This board closes a ward cart's base box and also serves as the cart's lowest shelf, with up to 50 N on it. Take the middle of the box as datum, x to the left and y to the rear. Side panels stand at x ±168 and the front wall's inner face at y -133; that wall rises 12 mm above the board's seat. At the rear it lies on top of the wall, whose outer face is at y 145. M4 inserts wait below at (±157, ±114). A fixed 16 mm rod rises at (0, 125), and the board must still come off, by lifting it and drawing it forward. It is wiped often. Ten a year.

For a flush top the board has to match the front wall's 12 mm, so it is 12 mm plywood, painted. Across the 336 mm between the panels it sags under 0.2 mm with 50 N in the middle.

It measures 333 × 276.5 mm, with 1.5 mm of gap at each side and at the front for paint and for lifting it out without binding. The rod would trap a plain hole, so there is a notch 19 mm wide instead, open at the rear edge. It clears the rod by 1.5 mm and lets the lid slide forward off it.

Four 4.5 mm holes are countersunk to 9.2 mm, so that the screw heads lie just below the surface and nothing catches a tray or a cloth. All of this is cut from the top face in one set-up.

The model, in FreeCAD:

```python
"""Lid."""

import FreeCAD as App
import Part
from FreeCAD import Vector

BODY_W = 360
BODY_D = 290
BOARD = 12
INNER_W, INNER_D = BODY_W - 2 * BOARD, BODY_D - 2 * BOARD
LID_GAP = 1.5
CLEAT_W = 22
LID_SCREW_X, LID_SCREW_Y = (INNER_W - CLEAT_W) / 2, 114
M4_CLEAR = 4.5
M4_SINK = 9.2
ROD_D = 16
ROD_Y = INNER_D / 2 - ROD_D / 2
NOTCH_W = 19


def lid_outline():
    x = INNER_W / 2 - LID_GAP
    back = BODY_D / 2
    front = back - (BODY_D - BOARD - LID_GAP)
    r = NOTCH_W / 2
    sides = Part.makePolygon([
        Vector(-r, ROD_Y, 0),
        Vector(-r, back, 0),
        Vector(-x, back, 0),
        Vector(-x, front, 0),
        Vector(x, front, 0),
        Vector(x, back, 0),
        Vector(r, back, 0),
        Vector(r, ROD_Y, 0),
    ])
    notch_end = Part.Arc(Vector(r, ROD_Y, 0), Vector(0, ROD_Y - r, 0), Vector(-r, ROD_Y, 0))
    return Part.Face(Part.Wire(sides.Edges + [notch_end.toShape()]))


lid = lid_outline().extrude(Vector(0, 0, BOARD))

sink_depth = (M4_SINK - M4_CLEAR) / 2  # 90 degree countersink
for x in (-LID_SCREW_X, LID_SCREW_X):
    for y in (-LID_SCREW_Y, LID_SCREW_Y):
        lid = lid.cut(Part.makeCylinder(M4_CLEAR / 2, BOARD, Vector(x, y, 0)))
        lid = lid.cut(Part.makeCone(M4_CLEAR / 2, M4_SINK / 2, sink_depth, Vector(x, y, BOARD - sink_depth)))

result = lid
Part.show(result)
```
